Design the piece that closes the front of a piezo plunger and holds its springs. It may be 10 mm across. Zero is the front face of the titanium tube's collar, where it butts.
- Tube: M8 x 0.5 external thread from 1.5 to 6 mm, then a 6.26 mm pilot to 9.5 mm.
- Moving titanium flange, 6.26 mm across, at 9.8 to 12.8 mm: guide it.
- Spring pack, 6 mm across, from 12.8 to 15 mm. It pushes forward with 75 N, at worst 175 N, through a ring 0.5 mm thick that needs centring. A 3.1 mm hub sticks out to 15.2 mm.
- Titanium nose cap: rear edge at 7.8 mm, M8.5 x 0.5 internal thread from 9.4 to 12.8 mm. Its inner 90-degree cone, 8.5 mm across at 14.3 mm, needs a matching seat and pushes back with 70 N.

It is tightened with 0.5 N m by spanner. High vacuum, dry, light, non-magnetic. We build ten a year.

Two forces meet in this piece: the springs push its lip forward, and the cap pushes it back onto the collar. I turn it from titanium grade 2 and anodise it, because every metal neighbour that screws or slides on it is titanium.

The rear thread, its chamber and the lip are cut in one chucking, so they share an axis. The 6.3 mm chamber fits over the pilot and guides the flange with 0.04 mm of play. Its step stays 0.1 mm off the tube's shoulder, so the collar seats first. About six turns of thread engage.

A 6.1 mm recess centres the ring against a lip 0.7 mm thick with a 3.5 mm hole. The outer cone cuts into that corner and leaves 0.35 mm. Over roughly 7 mm², 175 N gives 25 MPa plus some bending.

The rear is 10 mm across, with flats at 9.5 mm for a 3/8 inch spanner. An 8.2 mm neck lies behind the cap's thread, and the 90-degree front cone centres the cap.

The model, in OpenSCAD:

```openscad
// Front sleeve.

$fn = 96;

DIAMETER = 10;
// chamfers where pieces enter each other, and broken edges
LEAD_IN = 0.3;
EDGE = 0.1;
// thread reliefs, and how far inner ones exceed the thread
RELIEF_W = 1.5;
RELIEF_OVER = 0.1;
COLLAR_END = 55;
// M8 x 0.5
SLEEVE_THREAD_D = 8;
SLEEVE_THREAD_L = 6;
PLUG_L = 7;
SOCKET_L = 3;
CHIP_L = 2;
CHIPS = 8;
END_PLATE_L = 1;
STACK_L = CHIPS * CHIP_L + 2 * END_PLATE_L;
SEAT_DEPTH = 0.5;
TAIL_L = 11;
LUG_L = 2;
NECK_L = 3;
BODY_L = 8;
PIN_L = TAIL_L + LUG_L + NECK_L + BODY_L;
SPACER_L = 2.8;
FLANGE_L = 3;
DISC_FITTED = 0.4;
GUIDE_T = 0.5;
SHIM_T = 0.5;  // the ring behind the lip, ground on fitting
SLEEVE_GRIP_L = 6.3;
SLEEVE_FLATS = 9.5;  // for a 3/8 inch spanner, 0.5 N m
CHAMBER_D = 6.3;  // takes the tube's pilot and guides the tip's flange
// centres the shim
RECESS_D = 6.1;
RECESS_L = 0.9;
LIP_D = 3.5;
LIP_T = 0.7;
CAP_THREAD_D = 8.5;  // M8.5 x 0.5
SLEEVE_NECK_D = 8.2;
SLEEVE_NECK_L = 0.7;
SLEEVE_CONE_L = 1.4;  // 90 degree cone that centres the cap
END_GAP = 0.1;  // at faces that must not seat before the collar and the cone do
PIN_X = PLUG_L - SOCKET_L;
BACKUP_X = PIN_X + PIN_L - SEAT_DEPTH;
SPACER_X = BACKUP_X + STACK_L - SEAT_DEPTH;
MAIN_X = SPACER_X + SPACER_L - SEAT_DEPTH;
TIP_X = MAIN_X + STACK_L - SEAT_DEPTH;
PACK_X = TIP_X + FLANGE_L;
GUIDE_X = PACK_X + DISC_FITTED;
FRONT_DISCS_X = GUIDE_X + GUIDE_T;
SHIM_X = FRONT_DISCS_X + 2 * DISC_FITTED;
LIP_X = SHIM_X + SHIM_T;
SLEEVE_L = LIP_X + LIP_T - COLLAR_END;
SLEEVE_NECK_X = SLEEVE_GRIP_L + (DIAMETER - SLEEVE_NECK_D) / 2;
SLEEVE_STEP_X = SLEEVE_THREAD_L + END_GAP;
EPS = 0.01;  // how far cutters overlap the faces that they open

// A round along x, through corners [x, diameter]. Profiles run from rear to front.
module turned(corners) {
    rotate([0, 90, 0])
        rotate_extrude()
            polygon(concat(
                [[0, corners[0][0]]],
                [for (c = corners) [c[1] / 2, c[0]]],
                [[0, corners[len(corners) - 1][0]]]
            ));
}

// What goes from both sides of a round, from its rear end to x = length, to leave two flats.
module flats(length, across) {
    for (side = [-1, 1])
        translate([(length - EPS) / 2, side * (across + DIAMETER) / 2, 0])
            cube([length + EPS, DIAMETER, DIAMETER], center = true);
}

SLEEVE_PROFILE = [
    [0, DIAMETER - 2 * EDGE],
    [EDGE, DIAMETER],
    [SLEEVE_GRIP_L, DIAMETER],
    [SLEEVE_NECK_X, SLEEVE_NECK_D],
    [SLEEVE_NECK_X + SLEEVE_NECK_L, SLEEVE_NECK_D],
    [SLEEVE_NECK_X + SLEEVE_NECK_L + LEAD_IN, CAP_THREAD_D],
    [SLEEVE_L - SLEEVE_CONE_L, CAP_THREAD_D],
    [SLEEVE_L, CAP_THREAD_D - 2 * SLEEVE_CONE_L],
];
SLEEVE_INSIDE = [
    [-EPS, SLEEVE_THREAD_D + 2 * EDGE],
    [0, SLEEVE_THREAD_D + 2 * EDGE],
    [EDGE, SLEEVE_THREAD_D],
    [SLEEVE_STEP_X - RELIEF_W, SLEEVE_THREAD_D],
    [SLEEVE_STEP_X - RELIEF_W, SLEEVE_THREAD_D + RELIEF_OVER],
    [SLEEVE_STEP_X, SLEEVE_THREAD_D + RELIEF_OVER],
    [SLEEVE_STEP_X, CHAMBER_D + 2 * LEAD_IN],
    [SLEEVE_STEP_X + LEAD_IN, CHAMBER_D],
    [SLEEVE_L - LIP_T - RECESS_L - LEAD_IN, CHAMBER_D],
    [SLEEVE_L - LIP_T - RECESS_L, RECESS_D],
    [SLEEVE_L - LIP_T, RECESS_D],
    [SLEEVE_L - LIP_T, LIP_D],
    [SLEEVE_L + EPS, LIP_D],
];

module sleeve() {
    difference() {
        turned(SLEEVE_PROFILE);
        turned(SLEEVE_INSIDE);
        flats(SLEEVE_NECK_X, SLEEVE_FLATS);
    }
}

sleeve();
```
